Design the removable lid of a travel motor's guard on a small crawler. It keeps mud and stones out from the side and must let the hoses through.

From the motor's axle, in mm, x forward, z up:
- The guard's outline: 122 radius at the back and below, a straight lower run to (156, -90), an upright front at x = 156, and a flat top at z = 122.
- It is open on top from x = -85 to 69.
- Three welded tabs are tapped M8 at (-99, 0), (114, 100) and (114, -77).
- The hose ports face up at z = 42, between x = -52 and 52, and 36 to 43 behind the lid. Elbows on them turn the hoses out towards the lid.
- The lid comes off for work on the ports.
- No load but knocks; 200 a year.

A flat lid is enough here, because the guard round it takes the blows from below. It is laser-cut from 4 mm S355 and painted, with no bends.

The outline is that of the guard, with 5 mm radii on the two front corners. Over the guard's open top I cut a notch from x = -85 to 69, down to z = 55. The hoses leave through it, 13 mm above the port faces. As the notch is open at the top, the lid can be taken off or put back with the hoses connected.

The three holes are 10 mm for M8 bolts. The tabs are welded on, and 1 mm all round takes up their error without filing.

CAD program (OpenSCAD, mm):

```openscad
// Motor cover, drawn flat about the motor's axle: x forward, y up (the brief's z), z through the plate.

$fn = 360;

SPROCKET_Y = -580;
FRAME_REAR = -409;
PAD_R = 5;
END_T = 15;
END_Y = FRAME_REAR - END_T;
GUARD_R = 122;
GUARD_T = 6;
GUARD_ROOF_L = 87;
GUARD_OPEN = 44;
// the front end of the guard's lower run, from the axle
GUARD_REACH = END_Y - SPROCKET_Y;
GUARD_DROP = 90;
GUARD_RISE = 90 - (atan2(GUARD_DROP, GUARD_REACH) + acos(GUARD_R / norm([GUARD_REACH, GUARD_DROP])));
COVER_NOTCH = 55;  // above the axle: the host's hoses reach the drive's ports through it
TAB_W = 28;
TAB_REACH = 16;
TAB_CLIP = 2;
TAB_Y = 114;
COVER_T = 4;
COVER_M = 8;
TAB_R = GUARD_R - GUARD_T - TAB_REACH;
TAB_BACK = sqrt(pow(GUARD_R - GUARD_T, 2) - pow(TAB_W / 2 - TAB_CLIP, 2)) - TAB_REACH;
TABS = [
    [-TAB_BACK, 0],
    [TAB_Y, TAB_R],
    [TAB_Y, TAB_Y * tan(GUARD_RISE) - TAB_R / cos(GUARD_RISE)]
];

// The D shape of the guard's cover, about the axle, with its front corners rounded.
module guard_sketch() {
    hull() {
        circle(r = GUARD_R);
        translate([GUARD_REACH - PAD_R, GUARD_R - PAD_R])
            circle(r = PAD_R);
        translate([GUARD_REACH - PAD_R, -GUARD_DROP - PAD_R * tan(GUARD_RISE) + PAD_R / cos(GUARD_RISE)])
            circle(r = PAD_R);
    }
}

module notch() {
    back = GUARD_R * sin(GUARD_OPEN);
    translate([-back, COVER_NOTCH])
        offset(r = PAD_R) offset(delta = -PAD_R)
            square([GUARD_REACH - GUARD_ROOF_L + back, GUARD_R]);
}

module cover() {
    linear_extrude(height = COVER_T)
        difference() {
            guard_sketch();
            notch();
            for (at = TABS)
                translate(at)
                    circle(d = COVER_M + 2);
        }
}

cover();
```
